- Datum: outer face of the guide's back wall, on the screw's axis; x outward.
- Job: rear bearing and rear thrust stop of a micro servo's lead screw, with which it turns.
- Wall: nylon, with a seat 1.5 mm across and 0.55 mm deep; a 1.0 mm hole runs on through its floor.
- Screw: M0.9, three starts, pitch 0.15, lead 0.45, right-hand; it stands 3.3 mm out of the wall.
- Setting: screwed home, then turned back 160° by hand tool for 0.2 mm of end float, and locked on the thread with cyanoacrylate.
- Loads: 1.3 N thrust on the seat's floor, 0.2 N radial, up to 15,000 rpm, greased.
- Room: the circuit board lies 2.7 mm below the axis.
- Need: 100,000 a year.

Bearing and thrust stop are one piece, a fluted nut with a sleeve. The sleeve is 1.43 mm across, 0.07 less than its seat, so a smooth surface runs in the wall and not the thread.

It is 0.6 mm long in a 0.55 mm seat. Its end therefore meets the floor first and the body never rubs on the wall. The end face is a ring from 1.0 to 1.3 mm, 0.54 mm², which carries 1.3 N at 2.4 MPa.

The material is a bearing grade of nylon, moulded and then tapped. The flutes form in one half of the mould and the sleeve in the other.

The body is 2.1 mm across and 0.9 mm long. Eight flutes, 0.15 mm deep, give a tool its grip for the 160° setting. Cyanoacrylate in the thread then holds it: at 2 MPa over 4.2 mm² it takes about 4 mNm, against 0.1 mNm of friction from the wall. The thread runs the full 1.5 mm. A countersink at the sleeve's end starts it on the screw.

CAD program (build123d, mm):

```python
"""Collar. A fluted nut on the screw's tail. From z = 0: its body, then the sleeve that runs in the guide's back wall."""

from build123d import *

SLEEVE_SEAT_D, SLEEVE_SEAT_L, TAIL_HOLE_D = 1.5, 0.55, 1.0  # in the back wall: the collar's sleeve runs here, and the thread passes clear
THREAD_D = 0.9
TAP_DRILL_D = 0.75
THRUST_D = 1.3  # outer edge of the thrust face at the sleeve's end
COLLAR_D, COLLAR_L, COLLAR_EDGE_R = 2.1, 0.9, 0.2
FLUTES, FLUTE_D, FLUTE_DEPTH = 8, 0.5, 0.15
SLEEVE_D, SLEEVE_L = SLEEVE_SEAT_D - 0.07, SLEEVE_SEAT_L + 0.05  # the back journal; its end is the thrust face
LOW = (Align.CENTER, Align.CENTER, Align.MIN)


def bore_edge(part, d, end):
    """The rim of a bore along z, at its lower (0) or upper (-1) end."""
    return part.edges().filter_by(GeomType.CIRCLE).filter_by(lambda e: abs(e.radius - d / 2) < 1e-6).sort_by(Axis.Z)[end]


tapped = True

with BuildPart() as collar:
    Cylinder(COLLAR_D / 2, COLLAR_L, align=LOW)
    fillet(bore_edge(collar, COLLAR_D, 0), COLLAR_EDGE_R)
    with PolarLocations((COLLAR_D + FLUTE_D) / 2 - FLUTE_DEPTH, FLUTES):
        Hole(FLUTE_D / 2)
    Cylinder(SLEEVE_D / 2, COLLAR_L + SLEEVE_L, align=LOW)
    chamfer(bore_edge(collar, SLEEVE_D, -1), (SLEEVE_D - THRUST_D) / 2)
    with Locations((0, 0, COLLAR_L + SLEEVE_L)):
        CounterSinkHole((THREAD_D if tapped else TAP_DRILL_D) / 2, TAIL_HOLE_D / 2, counter_sink_angle=90)

result = collar.part
```
